Design the swinging arm that carries the right drive wheel, motor and gears of a robot vacuum, 500,000 a year, among hair and grit. From the wheel axis, in mm (ahead, up), the 4 mm pivot pin is at (67, −14.5), the motor at (53, 3), and 2 mm gear pins at (48.9, 12.7), (34.8, 8.7) and (16.6, 12.5); the gears there and on the axle have tip radii of 7.9, 11.2, 14.5 and 16.2, and stack up to 10.9 outboard of the motor's face. The motor is 27.7 across with a 10 mm centring boss and two M2.5 holes 16 apart; the 8 mm axle runs in a bronze bush 12 across and 8 long. The 72 mm tyre lies 1 to 18 inboard of that face. A carrier plate 19.8 to 23 inboard has a 32.4 mm wide curved slot whose ends stop the 25° swing. An 11 N spring hooks on at (59.6, 34), 6.4 outboard; a switch tip, 38.6 behind and above the pivot at about 54° to the horizontal, must release after 18°.

Motor, gears and wheel must keep their centres while the whole unit swings, so the gear case itself is the arm. I mould it in PC-ABS, tougher than plain ABS at the pivot and stops.

The case has a 2 mm floor and 1.6 mm walls. Its rooms clear the gear tips by 0.5 mm. Bosses grip the steel gear pins, and three screws and two locating holes take a lid.

A round shroud encloses the motor for 28.5 mm inboard. It passes through the carrier's slot and meets the slot's ends, so it protects the motor and serves as the stop. A lobe on the shroud, 38.6 mm from the pivot, keeps the switch pressed; it falls away by 1.8 mm to release it late in the drop.

Ten ribs grip the bush and five grip the pivot pin, which needs less exact bores than a full press fit. A fender 1.6 mm outside the tyre keeps hair from the case. The spring hangs in an eye on a horn above the pivot, 48.5 mm up for leverage.

CAD program (CadQuery, mm):

```python
"""Right wheel arm, drawn as the left one and mirrored at the end.
The origin lies on the floor, 36 below the wheel axis, in the plane of the motor's face; x runs to the rear and y up.
Outboard is +z as drawn, and -z in the mirrored result."""

import math
import cadquery as cq

DRAFT = 0.6
LEAN = math.tan(math.radians(DRAFT))
SMALL_PILOT = 1.7
GRIP = 0.04
LEAD = 0.4  # lead-in of a hole that takes a pin or bush
PINION, GEAR_1, GEAR_2, GEAR_3 = (0.5, 12, 0.3), ((0.5, 30, -0.3), (0.6, 13, 0.3)), ((0.6, 36, -0.3), (0.7, 13, 0.3)), ((0.7, 40, -0.3), (0.8, 13, 0.3))
WHEEL_GEAR = (0.8, 39, -0.3)
CASE_FLOOR = 2
CASE_TOP = 11.4
CASE_WALL = 1.6
TIP_GAP = 0.5
PIN_D = 2
PIN_Z = 1
PIN_BOSS_D = 4.4
PIN_BOSS_Z = 3.5
DOWEL_D, DOWEL_L = 2.2, 4.5  # pegs that lead a lid onto the pins
CAN_D, CAN_BOSS, CAN_PITCH, CAN_THREAD, CAN_HEAD = 27.7, 10, 16, 2.5, 5  # a motor's face; head: of its screws
TYRE_D = 72
TYRE_W = 17
TRACK = 236
AXLE = (0, TYRE_D / 2)
ARM_X = 127.5
PIVOT = (-67, 21.5)
PIVOT_D = 4
WHEEL_MOTOR = (-53, 39)
SHROUD_R = 15.9
FENDER_R = 37.6
AXLE_D = 8
BUSH_D = 12
BUSH_L = 8
BUSH_LIP = 1.2
HORN = (-64, 70)
WHEEL_SPRING_X = 133.9
CAM_R, CAM_FALL, CAM_FROM, CAM_RAMP = 38.6, 1.8, 50, (72, 78)  # about the pivot: the cam lets the switch go in the last fifth of the drop


def polar(r, angle, at=(0, 0)):
    return at[0] + r * math.cos(math.radians(angle)), at[1] + r * math.sin(math.radians(angle))


def bearing(a, b):
    return math.degrees(math.atan2(b[1] - a[1], b[0] - a[0]))


def meet(a, ra, b, rb, side=1):
    """The place at ra from a and rb from b, left (1) or right (-1) of the way from a to b."""
    d = math.dist(a, b)
    return polar(ra, bearing(a, b) + side * math.degrees(math.acos((ra * ra + d * d - rb * rb) / (2 * ra * d))), a)


def centres(a, b):
    return a[0] * ((a[1] + b[1]) / 2 + a[2] + b[2])


def tip_r(gear):
    return gear[0] * (gear[1] / 2 + gear[2] + (0.9 if gear[1] < 17 else 1))


WHEEL_THIRD = polar(centres(WHEEL_GEAR, GEAR_3[1]), 143, AXLE)
WHEEL_SECOND = polar(centres(GEAR_3[0], GEAR_2[1]), 192, WHEEL_THIRD)
WHEEL_FIRST = meet(WHEEL_SECOND, centres(GEAR_2[0], GEAR_1[1]), WHEEL_MOTOR, centres(GEAR_1[0], PINION), -1)
WHEEL_MOTOR_TURN = bearing(WHEEL_MOTOR, WHEEL_FIRST) + 90

# (place, inner radius) of each round room of the gear case
WHEEL_LOBES = [
    (WHEEL_MOTOR, (CAN_PITCH + CAN_HEAD) / 2 + 0.6),
    (WHEEL_FIRST, tip_r(GEAR_1[0]) + TIP_GAP),
    (WHEEL_SECOND, tip_r(GEAR_2[0]) + TIP_GAP),
    (WHEEL_THIRD, tip_r(GEAR_3[0]) + TIP_GAP),
    (AXLE, tip_r(WHEEL_GEAR) + TIP_GAP),
]


def waist(lobes, a, b, side):
    """The place of a lid's screw or peg, in the waist between two lobes."""
    return meet(lobes[a][0], lobes[a][1] + 2.6, lobes[b][0], lobes[b][1] + 2.6, side)


WHEEL_LID_SCREWS = [waist(WHEEL_LOBES, 1, 2, 1), waist(WHEEL_LOBES, 3, 4, -1), waist(WHEEL_LOBES, 3, 4, 1)]
WHEEL_DOWELS = [waist(WHEEL_LOBES, 0, 1, 1), waist(WHEEL_LOBES, 2, 3, 1)]
WHEEL_PINS = [WHEEL_FIRST, WHEEL_SECOND, WHEEL_THIRD]


def plate(points, z0, z1, lean=DRAFT):
    """The outline extruded from z0 to z1, its sides leaning in on the way."""
    return cq.Workplane(origin=(0, 0, z0)).polyline(points).close().extrude(z1 - z0, taper=lean)


def block(x0, x1, y0, y1, z0, z1, lean=DRAFT):
    return plate([(x0, y0), (x1, y0), (x1, y1), (x0, y1)], z0, z1, lean)


def pad(at, w, l, z0, z1, lean=DRAFT):
    return block(at[0] - w / 2, at[0] + w / 2, at[1] - l / 2, at[1] + l / 2, z0, z1, lean)


def rib(a, b, t, z0, z1, lean=DRAFT):
    return plate([polar(t / 2, bearing(a, b) + turn, end) for end, turn in ((a, 90), (a, -90), (b, -90), (b, 90))], z0, z1, lean)


def post(at, d, z0, z1, lean=DRAFT):
    """A round boss or core, d across at z0 and narrower toward z1."""
    base = cq.Location(cq.Plane((*at, z0), (0, 1, 0), (0, 0, z1 - z0)))
    length = abs(z1 - z0)
    if lean:
        return cq.Solid.makeCone(d / 2, d / 2 - length * math.tan(math.radians(lean)), length).moved(base)
    return cq.Solid.makeCylinder(d / 2, length).moved(base)


def bore(at, d, z0, z1):
    return post(at, d, z0, z1, 0)


def pilot(at, d, mouth, end):
    """A cored hole for a thread-forming screw, d across half way down."""
    return post(at, d + abs(end - mouth) * LEAN, mouth, end)


def lead_in(at, d, mouth, toward):
    """The funnel at the mouth of a hole."""
    return post(at, d + 2 * LEAD, mouth, mouth + math.copysign(2 * LEAD, toward - mouth), 35)


def turned(profile, at, start, arc):
    """An (r, z) profile revolved about an upright axis."""
    return (
        cq.Workplane("XZ", origin=(*at, 0))
        .polyline(profile)
        .close()
        .revolve(arc, (0, 0, 0), (0, 1, 0))
        .rotate((*at, 0), (*at, 1), start)
    )


def group(*solids):
    """Several solids, to be joined or cut at once."""
    return cq.Workplane().newObject(list(solids))


def motor_seat(at, turn, z0, z1):
    screws = [polar(s * CAN_PITCH / 2, turn, at) for s in (1, -1)]
    return [bore(at, CAN_BOSS + 0.1, z0, z1), *[bore(screw_at, CAN_THREAD + 0.3, z0, z1) for screw_at in screws]]


def case_walls(body, lobes, pins, screws, dowels, motor_turn):
    """Adds floor, walls, pin seats, lid bosses and motor seat of a gear case to the body."""
    outer = [(at, 2 * (r + CASE_WALL)) for at, r in lobes] + [(at, 5.6) for at in screws + dowels]
    return (
        body.union(group(*[post(at, d, 0, CASE_TOP) for at, d in outer]))
        .cut(group(*[post(at, 2 * r + 0.2, CASE_TOP, CASE_FLOOR) for at, r in lobes]))
        .union(group(*[bore(at, PIN_BOSS_D, CASE_FLOOR, PIN_BOSS_Z) for at in pins]))
        .cut(group(
            *[bore(at, PIN_D - GRIP / 2, PIN_Z, CASE_TOP) for at in pins],
            *[lead_in(at, PIN_D, PIN_BOSS_Z, 0) for at in pins],
            *[pilot(at, SMALL_PILOT, CASE_TOP, CASE_FLOOR) for at in screws],
        ))
        .cut(group(
            *[post(at, DOWEL_D + 0.1, CASE_TOP, CASE_TOP - DOWEL_L - 1) for at in dowels],
            *[lead_in(at, DOWEL_D, CASE_TOP, 0) for at in dowels],
        ))
        .cut(group(*motor_seat(lobes[0][0], motor_turn, 0, CASE_FLOOR)))
    )


WHEEL_IN = TRACK / 2 - TYRE_W / 2 - ARM_X
BUSH_Z = CASE_FLOOR - BUSH_LIP - BUSH_L  # the bush lies between a lip of its seat and the wheel's hub
PIVOT_BOSS, SHROUD_L = 8.5, 28.5
WHEEL_SPRING_Y, LUG_W, LUG_T = HORN[0] + 4.4, 3.6, 1.6  # the spring's hook hangs in an eye
LUG_Z = WHEEL_SPRING_X - ARM_X - LUG_T / 2


def spring_eye(end, root):
    return (
        block(root, end + 2.2, HORN[1] - LUG_W / 2, HORN[1] + LUG_W / 2, LUG_Z, LUG_Z + LUG_T, 0)
        .edges("|Z and >X")
        .fillet(1.6)
        .cut(group(bore((end - 0.15, HORN[1]), 1.4, LUG_Z, LUG_Z + LUG_T)))
    )


def drop_cam(z):
    """The outline of the lobe on the motor's shroud, which keeps the drop switch pressed."""
    top, foot = CAM_RAMP
    return (
        cq.Workplane(origin=(0, 0, z))
        .moveTo(*polar(CAM_R, CAM_FROM, PIVOT))
        .threePointArc(polar(CAM_R, (CAM_FROM + top) / 2, PIVOT), polar(CAM_R, top, PIVOT))
        .lineTo(*polar(CAM_R - CAM_FALL, foot, PIVOT))
        .lineTo(*polar(SHROUD_R - 4, 135, WHEEL_MOTOR))
        .lineTo(*polar(CAM_R - 10, CAM_FROM, PIVOT))
        .close()
    )


def make_left_wheel_arm():
    arm = turned([(0, 0), (FENDER_R + 1.8, 0), (FENDER_R + 1.8, CASE_FLOOR), (0, CASE_FLOOR)], AXLE, -10, 187)
    arm = arm.union(turned([(FENDER_R, 0), (FENDER_R + 0.2, WHEEL_IN - 0.4), (FENDER_R + 1.6, WHEEL_IN - 0.4), (FENDER_R + 1.8, 0)], AXLE, -10, 187))
    arm = arm.cut(block(FENDER_R - 3, FENDER_R + 3, 20, polar(FENDER_R, -9.5, AXLE)[1], WHEEL_IN - 1, 0))  # draft on the fender's end

    arm = arm.union(group(
        bore(WHEEL_MOTOR, 2 * SHROUD_R, 0, CASE_FLOOR),
        post(WHEEL_MOTOR, 2 * SHROUD_R, 0, -SHROUD_L),
        drop_cam(0).extrude(-SHROUD_L, taper=DRAFT).val(),
        post(AXLE, BUSH_D + 4.4, 0, BUSH_Z),
    ))

    horn = (
        plate([(HORN[0] - 4, 45), (-25, 45), (-25, 62), (HORN[0] + 2.6, HORN[1] - 3), (HORN[0] + 2.6, HORN[1] + 3), (HORN[0] - 4, HORN[1] + 3)], 0, CASE_FLOOR, 0)
        .edges("|Z")
        .filter(lambda e: e.Center().y > HORN[1] - 4)
        .fillet(1)
    )
    arm = arm.union(horn)

    arm = (
        arm.union(rib(PIVOT, WHEEL_MOTOR, 8.6, 0, CASE_FLOOR, 0))
        .union(group(post(PIVOT, 9, 0, PIVOT_BOSS)))
        .union(rib(PIVOT, WHEEL_MOTOR, 2.4, CASE_FLOOR, PIVOT_BOSS - 1))
        .union(pad((HORN[0] + 0.6, HORN[1]), 4, LUG_W + 0.4, CASE_FLOOR, LUG_Z + LUG_T))
        .union(rib((HORN[0], HORN[1] - 1), polar(2, 105, WHEEL_DOWELS[0]), 2, CASE_FLOOR, 6))
        .union(spring_eye(WHEEL_SPRING_Y, HORN[0]))
    )

    arm = arm.cut(group(
        post(WHEEL_MOTOR, CAN_D + 1, -SHROUD_L, 0),
        drop_cam(-SHROUD_L).offset2D(-1.8, "intersection").extrude(SHROUD_L, taper=DRAFT).val(),
    ))
    arm = case_walls(arm, WHEEL_LOBES, WHEEL_PINS, WHEEL_LID_SCREWS, WHEEL_DOWELS, WHEEL_MOTOR_TURN)

    # ten straight ribs grip the bush
    arm = arm.cut(group(
        bore(AXLE, BUSH_D - 2 * GRIP, BUSH_Z, BUSH_Z + BUSH_L),
        *[post(polar(BUSH_D / 2 - 1.2, a, AXLE), 3.8, BUSH_Z, BUSH_Z + BUSH_L - 0.3) for a in range(10, 360, 36)],
    ))
    # and five the pivot pin
    arm = arm.cut(group(
        bore(PIVOT, PIVOT_D - 2 * GRIP, 0, PIVOT_BOSS),
        *[post(polar(1.1, a, PIVOT), 2.1, 0, PIVOT_BOSS) for a in range(0, 360, 72)],
    ))
    return arm.cut(group(
        bore(AXLE, AXLE_D + 0.6, 0, CASE_FLOOR),
        lead_in(AXLE, BUSH_D, BUSH_Z, 0),
        lead_in(PIVOT, PIVOT_D, 0, PIVOT_BOSS),
    ))


result = make_left_wheel_arm().mirror("XY")
```
